A rack power unit is closed from below by this part, which also keeps fingers from 230 V wiring and must be earthed. The case above it measures 437 x 254 mm. Seen from mid-width and the front edge, its M3 threads lie at x -171, -11 and 190 for both y 6.5 and 247.5, and at x ±212 for both y 84.5 and 169.5. The screws have 90° heads, 5.5 mm across and 1 mm high, and another unit may sit directly below, so no head may stand proud. Up to 1.4 mm of height is free for the part with its finish. The room is dry, at -5 to 45 °C, and 4,000 are needed a year.

A flat sheet is enough, since the case brings its own threads. I choose 1.2 mm DC01 steel, turret punched and powder coated: about 1.34 mm with paint on both faces, inside the 1.4 mm allowed. Steel also takes a welded earth stud. The cover needs one, since its paint insulates it from the case, and without a stud it would not be earthed. So an M5 x 12 weld stud stands on its inner face at x 172, y 150, to take an earth wire from the case. It is welded on before the cover is coated, and masked from the paint. It rises into the case, so it takes none of the 1.4 mm.

The outline is 436 x 253 mm, 0.5 mm inside the case all round, so a cover that sits slightly off centre does not overhang. Its corners have a 2 mm radius.

The ten holes are 3.8 mm across, which gives an M3 screw 0.4 mm of room on each side. Each has a 90° countersink, 5.5 mm wide at the outer face, formed on the same punch. The 1 mm heads sink into it and end within the sheet. An ordinary M3 countersunk head, about 1.65 mm high, would be deeper than the sheet.

CAD program (FreeCAD, mm):

```python
"""Cover."""

import FreeCAD as App
import Part
from FreeCAD import Vector

WIDTH = 437
DEPTH = 254
COVER_T = 1.2
COVER_INSET, COVER_R = 0.5, 2
COVER_HEAD = 5.5
COVER_HOLE = 3.8
STUD, STUD_L, STUD_FLANGE, STUD_FLANGE_T = 5, 12, 6.5, 1
STUD_AT = (172, 150)
SCREW_INSET, SCREW_SPAN = 6.5, 85  # the rear row repeats the front one
SCREW_X = (-171, -11, 190)
COVER_SCREWS = [(x, y) for y in (SCREW_INSET, DEPTH - SCREW_INSET) for x in SCREW_X] + [
    (i * (WIDTH / 2 - SCREW_INSET), (DEPTH + j * SCREW_SPAN) / 2) for i in (-1, 1) for j in (-1, 1)]

cover = Part.makeBox(WIDTH - 2 * COVER_INSET, DEPTH - 2 * COVER_INSET, COVER_T,
                     Vector(-WIDTH / 2 + COVER_INSET, COVER_INSET, 0))
cover = cover.makeFillet(COVER_R, [e for e in cover.Edges if e.BoundBox.ZLength > COVER_T / 2])

# the screws enter from below
for x, y in COVER_SCREWS:
    cover = cover.cut(Part.makeCylinder(COVER_HOLE / 2, COVER_T + 2, Vector(x, y, -1)))
    # 90 degree countersink
    cover = cover.cut(Part.makeCone(COVER_HEAD / 2, 0, COVER_HEAD / 2, Vector(x, y, 0)))

# earth stud, welded to the inner face before coating and masked from the paint
for d, length in ((STUD_FLANGE, STUD_FLANGE_T), (STUD, STUD_L)):
    cover = cover.fuse(Part.makeCylinder(d / 2, length, Vector(*STUD_AT, COVER_T)))

result = cover.removeSplitter()
Part.show(result)
```
